A spraying drone's body stands on a deck plate, 254 x 286 x 2.5 mm with cut corners, and needs a light skin beneath it that closes the gap to the hood above against spray, sun and dirt; 300 a year. From the centre of the plate's underside, the hood's inner wall lies 132 mm out in X, 148 mm in Y and 165 mm along four arm lines 48° from X, its rim 1 mm up. On the arm lines that wall is cut away by arches 68 mm wide, which foam seals round the arms fill. At y = 28 an 8 mm hole in each side of the hood, its middle 3 mm above the rim and so open at the bottom, passes two thin antenna leads. Nuts up to 8.1 mm wide bear on the plate 122 and 150 mm along each arm line, 21 mm to either side, at 136 mm on it, and at (±45, 0) and (0, ±45); M3 screws pass at (±58, ±138.8), (11.5, 11.5), (70.5, 11.5) and (-70.5, -11.5), M4 at (±118, ±9), 30 mm grommets at (0, ±104) and 21 mm gland collars at (±32, 100), while leg feet 34 mm wide bear from x = ±101 outward at y = ±68.

The skin carries no load, so it can be thin: ASA, which stands sunlight, vacuum-formed with a 1.5 mm wall. At 300 a year a forming tool costs far less than an injection mould this wide. The walls lean 4° to release from the tool, and the edge is rounded.

It is a shallow tray, trimmed 3.6 mm high. Its rim rises 1.1 mm inside the hood's and leaves about 0.2 to 0.4 mm there, so along the sides, except at the leg feet and the two lead holes, the joint overlaps and spray has no straight way in. Formed sheet this wide can scatter by more than that gap, so a rim that binds in its hood is eased by hand. The rim is too low to cover the lead holes: once the hood is on, a slit plug of soft closed-cell foam, 10 mm across and 10 mm long, is pushed into each, round the leads.

Plastic under a structural nut would creep and let the bolt go slack. Each of the 24 nuts therefore gets an 11 mm hole and bears on the plate. For the same reason the leg feet get open notches 36 mm wide. These also cut away the rim: by themselves they would leave the 5 mm slot between plate and hood open to spray at each foot, through the 1 mm between the foot and the hood's rim and through the 1 mm on both sides of the foot. Before the hood goes on, a strip of soft closed-cell foam 6 mm wide, 3 mm thick and 38 mm long is therefore stuck on each foot, against the plate's edge. It is 1 mm wider than the slot and 2 mm longer than the notch, so that it is squeezed in both and fills them. Strips and plugs are pieces of their own; the model below is the skin alone. Only the lighter M3 and M4 screws clamp through the skin, in 3.4 and 4.5 mm holes. The glands get 25 mm holes round their collars, and the grommets 30 mm, so that they seal skin and plate together.

The part in build123d (millimetres):

```python
"""Lower shell. Its underside is at z = 0; the plate's underside, from which the brief measures, is at z = 1.5."""

import functools
import math
from collections import namedtuple
from build123d import *

def sin(degrees):
    return math.sin(math.radians(degrees))


def cos(degrees):
    return math.cos(math.radians(degrees))


def tan(degrees):
    return math.tan(math.radians(degrees))


BOTH = (-1, 1)
DOWN = (0, 0, -1)
PITCH = {3: 0.5, 4: 0.7, 5: 0.8, 6: 1.0}  # ISO metric coarse
CLEAR = {3: 3.4, 4: 4.5}
ARM_Z, ARM_ANGLE = 423, 48
ARM_ANGLES = (180 + ARM_ANGLE, -ARM_ANGLE, ARM_ANGLE, 180 - ARM_ANGLE)
BODY_X, BODY_Y, BODY_CORNER = 134, 150, 167  # half sizes of the rim of the canopy, which is the hood above
CANOPY_Z = 400
CANOPY_WALL = 2
CANOPY_DRAFT = 4
POST_X = 58
POST_SCREW = 9
SHELL_WALL, SHELL_INSET, SHELL_DEPTH, SHELL_EDGE, SHELL_RIM = 1.5, 2.2, 4.5, 3.5, 3.6
PLATE_T = 2.5
SADDLE_FROM = 116
SADDLE_L = 40
SADDLE_H = 21.5
SADDLE_BOLTS = [(x, s * 21) for x in (6, SADDLE_L - 6) for s in BOTH]
LOWER_Z = ARM_Z - SADDLE_H - PLATE_T
FLOOR_Z, SHELL_Z = LOWER_Z + PLATE_T, LOWER_Z - SHELL_WALL
GROMMET_Y = 104
GROMMET_HOLE = 30
GLAND_X = 32
GLAND_Y = 100
GLAND_ROOM = 25
BOARD_SCREWS = [(sx * 45, 0) for sx in BOTH] + [(0, sy * 45) for sy in BOTH]
TEE_X, TEE_DROP, TEE_EYE = 82, 8.5, 11.5
SKID_X = 271
SKID_Z = 14
LEG_Y = 68
LEG_SPLAY = 21.5
LEG_TOP_X = SKID_X - (LOWER_Z - SKID_Z) * tan(LEG_SPLAY)
FOOT_IN = 17
FOOT_W = 34
MAST_X = 158
BRACKET_SCREWS = [(-40, s * 9) for s in BOTH]
Hole = namedtuple("Hole", "at along d depth kind", defaults=["drill"])


def rod(at, along, d, length):
    return Solid.make_cylinder(d / 2, length, Plane(at, z_dir=along))


def cut_holes(holes):
    """Cuts these holes in the part that is being built. A blind thread's core hole runs three pitches further."""
    tools = []
    for h in holes:
        outside = Vector(h.at) - Vector(h.along) * 0.5
        tools.append(rod(outside, h.along, h.d, h.depth + 0.5))
        if h.kind == "tap":
            tools.append(rod(h.at, h.along, h.d - PITCH[h.d], h.depth + 3 * PITCH[h.d]))
        if h.kind == "sink":
            tools.append(Solid.make_cone(h.d + 0.5, 0.5, h.d, Plane(outside, z_dir=h.along)))
    for tool in tools:
        add(tool, mode=Mode.SUBTRACT)


def round_corners(corners):
    """Rounds the corners (x, y, radius) of the sketch that is being built."""
    for x, y, *radius in corners:
        if radius and radius[0]:
            fillet(vertices().sort_by_distance((x, y, 0))[0], radius[0])


def outline(plane, corners):
    """A sketch through corners (x, y) or (x, y, radius)."""
    turn = sum(a[0] * b[1] - a[1] * b[0] for a, b in zip(corners, [*corners[1:], corners[0]]))
    with BuildSketch(plane) as sketch:
        Polygon(*[c[:2] for c in corners][:: 1 if turn > 0 else -1], align=None)
        round_corners(corners)
    return sketch.sketch


def mirrored(half):
    """A whole outline from its right half."""
    return [*half, *[(-c[0], *c[1:]) for c in reversed(half)]]


def spun(point, degrees):
    return (point[0] * cos(degrees) - point[1] * sin(degrees), point[0] * sin(degrees) + point[1] * cos(degrees))


def faceted(views, radius, inset=0):
    """A convex body that has these outlines (plane, corners), its edges rounded. With inset: the room inside such a wall."""
    with BuildPart() as body:
        for k, (plane, corners) in enumerate(views):
            with BuildSketch(plane):
                add(outline(Plane.XY, corners))
                offset(amount=-radius, kind=Kind.INTERSECTION)
            extrude(amount=600, both=True, mode=Mode.INTERSECT if k else Mode.ADD)
        offset(amount=radius - inset, kind=Kind.ARC)
    return body.part


def upright(degrees):
    """The upright plane through the middle whose X runs that way."""
    return Plane((0, 0, 0), x_dir=(cos(degrees), sin(degrees), 0), z_dir=(sin(degrees), -cos(degrees), 0))


def on_arms(points):
    """Points (x, y) of an arm's frame, on all four arms."""
    return [spun(p, a) for a in ARM_ANGLES for p in points]


POST_GLUE = 0.1
POST_FACE = BODY_Y - (FLOOR_Z - CANOPY_Z) * tan(CANOPY_DRAFT) - CANOPY_WALL / cos(CANOPY_DRAFT) - POST_GLUE  # outer face of the posts inside the hood that take its M3 screws
ROOT_BOLT_X = SADDLE_FROM + SADDLE_L / 2
SADDLE_BOLT_XY = on_arms([(SADDLE_FROM + x, y) for x, y in SADDLE_BOLTS])
ROOT_BOLT_XY = on_arms([(ROOT_BOLT_X, 0)])
BRACKET_SCREW_XY = [(s * (MAST_X + x), y) for s in BOTH for x, y in BRACKET_SCREWS]
POST_SCREW_XY = [(sx * POST_X, sy * (POST_FACE - POST_SCREW)) for sy in BOTH for sx in BOTH]
TEE_PLACES = [Pos(0, 0, SHELL_Z - TEE_DROP)] + [Pos(s * TEE_X, 0, SHELL_Z - TEE_DROP) * Rot(0, 0, s * 90) for s in BOTH]
TEE_SCREW_XY = [tuple((p * Pos(TEE_EYE, TEE_EYE)).position)[:2] for p in TEE_PLACES]
GROMMET_XY = [(0, s * GROMMET_Y) for s in BOTH]
GLAND_XY = [(s * GLAND_X, GLAND_Y) for s in BOTH]


def through(points, d, thickness, kind="drill"):
    return [Hole((x, y, thickness), DOWN, d, thickness + 0.5, kind) for x, y in points]


NUT_ROOM = 11  # the lower shell stays clear of the structural nuts, so that they bear on the plate
SHELL_HOLES = (through(SADDLE_BOLT_XY + ROOT_BOLT_XY + BOARD_SCREWS, NUT_ROOM, SHELL_WALL) + through(BRACKET_SCREW_XY, CLEAR[4], SHELL_WALL)
               + through(POST_SCREW_XY + TEE_SCREW_XY, CLEAR[3], SHELL_WALL))
NOTCH_X, NOTCH_W = LEG_TOP_X - FOOT_IN - 3, FOOT_W + 2  # the leg sockets bear on the plate too; a foam strip on each closes the gap that its notch leaves in the rim


@functools.cache
def shell_body(inset=0):
    """The lower shell's outside, or the room in it, running on above the rim."""
    def view(half):
        return mirrored([(half - SHELL_INSET - SHELL_DEPTH * tan(CANOPY_DRAFT), 0), (half - SHELL_INSET + (20 - SHELL_DEPTH) * tan(CANOPY_DRAFT), 20)])
    return faceted([(Plane.XZ, view(BODY_X)), (Plane.YZ, view(BODY_Y)), *[(upright(s * ARM_ANGLE), view(BODY_CORNER)) for s in BOTH]], SHELL_EDGE, inset)


with BuildPart() as shell:
    add(shell_body())
    add(shell_body(SHELL_WALL), mode=Mode.SUBTRACT)
    split(bisect_by=Plane.XY.offset(SHELL_RIM), keep=Keep.BOTTOM)
    with BuildSketch():
        with GridLocations(2 * NOTCH_X + 60, 2 * LEG_Y, 2, 2):
            RectangleRounded(60, NOTCH_W, 4)
    extrude(amount=2 * SHELL_DEPTH, mode=Mode.SUBTRACT)
    cut_holes(SHELL_HOLES + through(GROMMET_XY, GROMMET_HOLE, SHELL_WALL) + through(GLAND_XY, GLAND_ROOM, SHELL_WALL))

result = shell.part
```
